This is the moving trailing edge of a small flying wing's left side, which steers in pitch and roll by swinging 22° up and down. The hinge line is swept back 11.4° from square to the body's end wall. Measured along it from a point 2.8 mm outboard of that wall, three hinges sit at 22, 160 and 294 mm, each with a leaf 11 mm wide, 0.8 thick and 7 deep and a 2 mm knuckle on the line, and a control horn 1.52 mm thick stands at 53.5 with a foot from 3 to 15 mm behind the line. The fixed wing ends 0.8 mm ahead of the line and, parallel to the body's end wall, 322 mm along it, and its outer faces, which this part must continue, are about 6 mm apart at the inner end and 4.5 at the outer, with 30 to 20 mm left to the trailing edge; air at 27 m/s loads it with 0.044 N m about the hinge. Needed: 150 a year, for use in full sun.

The load is small, so low mass and a true shape matter most. I print it in ASA with a light fill and paint it. It stands on its flat front face with the trailing edge up, so both air faces come out without supports.

The front face is 1.0 mm behind the hinge line, which leaves 1.8 mm to the wing. At 22° down the lower front corner, 3.3 mm below the line, swings about 1.3 mm forward. That leaves nearly 0.5 mm. A face only 0.6 mm behind the line would leave about 0.1 mm, which paint on both edges and the print's own error can use up, so the elevon could rub or jam at full throw. This edge still has to be checked after painting.

The trailing edge stays about 1.8 mm thick, which prints soundly and stands handling. Three slots, 0.9 mm high, take the hinge leaves with glue, and each opens into a round groove for the knuckle. A slot from below, 1.72 mm wide, takes the horn's foot and ends inside, so the upper face stays closed.

The model, in build123d:

```python
"""Left elevon."""

import functools
import math
from bisect import bisect
from build123d import *

HALF_SPAN = 600
SEAM_Y = 260  # where the outer wings come off
SKIN = 0.8
BOND = 0.15
WING = [(260, -40, 160, 12.4, 4.9), (370, 18.5, 178.5, 9.8, 3.9), (480, 77, 197, 7.1, 2.8), (565, 122, 211.5, 5, 2), (580, 131, 214, 4.6, 1.8),
        (590, 140, 215.5, 3.8, 1.5), (596, 151, 216.5, 2.3, 1), (HALF_SPAN, 166, 217.5, 0.3, 0.2)]
REFLEX_FROM = 0.3  # share of the chord; the reflex gives a nose-up moment of 0.02, so that the wing trims with its elevons near neutral


def curve(rows, t):
    """The row at t, on smooth curves through the rows that never overshoot them."""
    t = min(max(t, rows[0][0]), rows[-1][0])
    k = min(bisect([r[0] for r in rows], t), len(rows) - 1) - 1
    h = rows[k + 1][0] - rows[k][0]
    s, out = (t - rows[k][0]) / h, []
    for i in range(1, len(rows[0])):
        a, b, c = ((rows[j + 1][i] - rows[j][i]) / (rows[j + 1][0] - rows[j][0]) for j in (max(k - 1, 0), k, min(k + 1, len(rows) - 2)))
        p, q = (2 * u * v / (u + v) if u * v > 0 else 0 for u, v in ((a, b), (b, c)))
        out.append((1 + 2 * s) * (1 - s) ** 2 * rows[k][i] + s * (1 - s) ** 2 * h * p + s * s * (3 - 2 * s) * rows[k + 1][i] + s * s * (s - 1) * h * q)
    return out


def aerofoil(u, height, depth, side):
    """How far a skin lies from the chord at share u of it: round nose, crest at 29%. Aft of that both skins sink, and the camber line turns up into the trailing edge."""
    reflex = height * (max(u - REFLEX_FROM, 0) / (1 - REFLEX_FROM)) ** 2
    return math.sqrt(u) * (1 - u) ** 1.25 / 0.351 * (height - reflex if side > 0 else depth + reflex)


def wing_point(u, y, side):
    """The inside of the outer wing's upper (side 1) or lower (-1) skin, at share u of the chord; z = 0 is the chord plane."""
    lead, trail, *heights = curve(WING, abs(y))
    return Vector(lead + u * (trail - lead), y, side * (BOND / 2 + aerofoil(u, *heights, side)))


def skin_point(shape, u, y, side, out=0.0):
    """The point that lies so far outside the inside of the skin, in the same section."""
    p = shape(u, y, side)
    if not out:
        return p
    at = min(max(y, SEAM_Y + 0.5), HALF_SPAN - 0.5) if shape is wing_point else math.copysign(min(abs(y), SEAM_Y - 0.5), y)
    along = (shape(min(u + 1e-6, 1), at, side) - shape(max(u - 1e-6, 0), at, side)).normalized()
    normal = along.cross(shape(u, at + 0.4, side) - shape(u, at - 0.4, side)).normalized() * side
    return p + Vector(normal.X, 0, normal.Z) * (out / (normal.X ** 2 + normal.Z ** 2))


def slab(x0, x1, y0, y1, z0=-40, z1=250):
    return Solid.make_box(x1 - x0, y1 - y0, z1 - z0, Plane((x0, y0, z0)))


WING_START = SEAM_Y + 0.2
ELEVON_END, ELEVON_GAP = 577.5, 0.8
HINGE_AT, HINGE_SWEEP = (129.5, 262, -0.6), 11.4
HINGE_FRAME = Pos(HINGE_AT) * Rot(0, 0, -HINGE_SWEEP)  # in the chord plane: y along the elevon's hinge, x aft


def rod(place, d, low, high):
    """A round along the z axis of a place."""
    return place * Solid.make_cylinder(d / 2, high - low, Plane((0, 0, low)))


@functools.cache
def wing_block(shape, ys, first, last, out):
    """What lies between the two skins, from share first to share last of the chord."""
    shares = [first + (last - first) * (k / 10) ** (1.7 if first < 0.3 else 1) for k in range(11)]
    sections = []
    for y in ys:
        a, b = (Edge.make_spline([skin_point(shape, u, y, side, out) for u in shares], parameters=list(range(11))) for side in (1, -1))
        sections.append(Wire([a, Edge.make_line(a @ 1, b @ 1), b, Edge.make_line(b @ 0, a @ 0)]))
    return Solid.make_loft(sections, ruled=len(ys) == 2)


def along_span(x, h, d, y0, y1):
    return rod(Pos(x, 0, h) * Rot(-90, 0, 0), d, y0, y1)


ELEVON_NOSE = 1  # front face behind the hinge line: at full throw down, its lower corner stays nearly 0.5 clear of the wing
HINGES, LEAF, HINGE_KNUCKLE = (22, 160, 294), (7, 11, 0.8), 2  # along the hinge; a leaf's reach, width and thickness
LINK_Y = 53.5
HORN_THICK = 1.52
HORN_FOOT = (3, 15, 0.7)  # from, to and top of the tang that is glued in


def hinge_slots():
    reach, wide, thick = LEAF
    return [cut for s in HINGES for cut in (slab(-reach - 0.3, reach + 0.3, s - wide / 2 - 0.2, s + wide / 2 + 0.2, -thick / 2 - 0.05, thick / 2 + 0.05),
                                            along_span(0, 0, HINGE_KNUCKLE + 0.6, s - wide / 2 - 0.2, s + wide / 2 + 0.2))]


@functools.cache
def make_right_elevon():
    with BuildPart() as elevon:
        add(HINGE_FRAME.inverse() * wing_block(wing_point, (SEAM_Y, 370, 480, 579), 0.7, 1, SKIN))
        add(slab(ELEVON_NOSE, 60, -20, 340), mode=Mode.INTERSECT)
        add(HINGE_FRAME.inverse() * slab(0, 300, WING_START + 0.3, ELEVON_END - ELEVON_GAP), mode=Mode.INTERSECT)
        for cut in hinge_slots():
            add(cut, mode=Mode.SUBTRACT)
        add(slab(HORN_FOOT[0] - 0.1, HORN_FOOT[1] + 0.1, LINK_Y - HORN_THICK / 2 - 0.1, LINK_Y + HORN_THICK / 2 + 0.1, -9, HORN_FOOT[2]), mode=Mode.SUBTRACT)
    return elevon.part


part = make_right_elevon()

with BuildPart() as left:
    add(part.mirror(Plane.XZ))

result = left.part
```
